Camera leads on our outdoor rover arrive with their plugs already on. The plug is pushed through a small window in the camera's housing, and afterwards the window has to be closed round the lead against rain.

The window is 7 x 4.8 mm and 3 mm deep, with straight sides. The lead is 2 mm across and leaves through the window's middle, square to it. It is pulled lightly at times, when someone tidies the cables, and does not move in use. The camera may have to be changed in the field, so the seal should come out again and go back in by hand.

It sees sun, dew and temperatures up to 35 °C in the air. Three per rover make 300 a year.

The plug is wider than the lead, so a closed ring could never be threaded on. I slit the seal from its hole to one short side, open it and lay it round the lead.

It is a block of EPDM, which stands sun and water, cut by laser from 3 mm sheet. That thickness fills the window's depth. The outline is 7.5 x 5.3 mm, 0.5 more than the window each way. Pressing it in closes the 0.2 mm slit and tightens the 2 mm hole on the lead.

Friction alone holds it. It can be pulled out and used again, and no glue or clamp is needed on a part this small. A hard tug on the lead could draw it out, so the lead should be tied nearby.

The model, in CadQuery:

```python
"""Cable seal. Opened at its slit and laid round a camera's lead, whose plug has passed the window."""

import cadquery as cq

ENTRY, CABLE_SEAL_L, CABLE_SEAL_GRIP, CABLE_SEAL_BORE, CABLE_SEAL_SLIT = (7, 4.8), 3, 0.5, 2, 0.2  # a window for a JST GH plug, 6.3 x 4.2

seal = (
    cq.Workplane("XY")
    .rect(*(size + CABLE_SEAL_GRIP for size in ENTRY))
    .circle(CABLE_SEAL_BORE / 2)
    .extrude(CABLE_SEAL_L)
)
slit = (
    cq.Workplane("XY")
    .center(ENTRY[0] / 2, 0)
    .rect(ENTRY[0], CABLE_SEAL_SLIT)
    .extrude(CABLE_SEAL_L)
)

result = seal.cut(slit)
```
